Two of these, parallel and 16 mm apart, carry a clamping rail that grips the edge of a circuit board. They must keep the rail parallel as it moves sideways.

Measure from the M5 screw that holds the leaf to its slider, y forward negative. The slider's flat seat begins at y = -10 and runs rearward; a 3 mm locating pin stands in it at y = 16. The rail's seat ends at y = -111, and its M4 screw is at y = -119. Above and below, the room is z = -10 (table) to z = 8 (underside of the rail's upper part).

With the rail displaced by 1.3 mm, the pair should press on the board with 5 to 10 N. To change boards the operator pulls it to 3.3 mm. Workshop air, forty pieces a year.

Between the two seats the leaf is free over 111 - 10 = 101 mm, and both ends are held square, so it bends in an S and the rail stays parallel. That fixes the length; thickness and height set the force.

A strip 1 mm thick and 16.5 mm high has I = 1.375 mm⁴. Two of them give 2 x 12 x 193,000 x 1.375 / 101³ = 6.2 N/mm, so 1.3 mm presses with 8 N. At 3.3 mm the pull is 20 N and the stress 3 x 193,000 x 3.3 x 1 / 101² = 187 MPa, low for hard-rolled 301 stainless.

The height runs from z = -9 to 7.5 and clears table and rail. The blank is flat and laser-cut, 148 mm long with 1 mm corners. Its holes are 5.5 mm for the M5, 4.5 mm for the M4 and 3.2 mm for the pin, which stops the leaf from turning about its screw.

The part in CadQuery (millimetres):

```python
"""Rail leaf. Two of them, the second under the board, keep the rail parallel when the knob is pulled.
The slider is clamped 1.3 past touching, so that they grip the board with 8 N; they are drawn straight.
Here y = 0 lies 84 in front of the M5 screw, so that each y is 84 more than when measured from that screw"""

import cadquery as cq

CLEARANCE = {2: 2.4, 2.5: 2.9, 3: 3.4, 4: 4.5, 5: 5.5, 6: 6.6}  # ISO 273
LEAF_T = 1
LEAF_Z = (-9, 7.5)
LEAF_KNOB_Y, LEAF_SCREW_Y, LEAF_PIN_Y = -35, 84, 100


def panel(x, y, radius, thickness):
    """A plate on YZ between two x and two y of that plane, with rounded corners."""
    return (
        cq.Workplane("YZ")
        .center(sum(x) / 2, sum(y) / 2)
        .rect(abs(x[1] - x[0]), abs(y[1] - y[0]))
        .extrude(thickness)
        .edges("|X")
        .fillet(radius)
    )


def circles(points, d):
    return cq.Workplane("YZ").pushPoints(points).circle(d / 2).extrude(LEAF_T)


result = (
    panel((LEAF_KNOB_Y - 7, LEAF_PIN_Y + 6), LEAF_Z, 1, LEAF_T)
    .cut(circles([(LEAF_KNOB_Y, 0)], CLEARANCE[4]))
    .cut(circles([(LEAF_SCREW_Y, 0)], CLEARANCE[5]))
    .cut(circles([(LEAF_PIN_Y, 0)], 3.2))
)
```
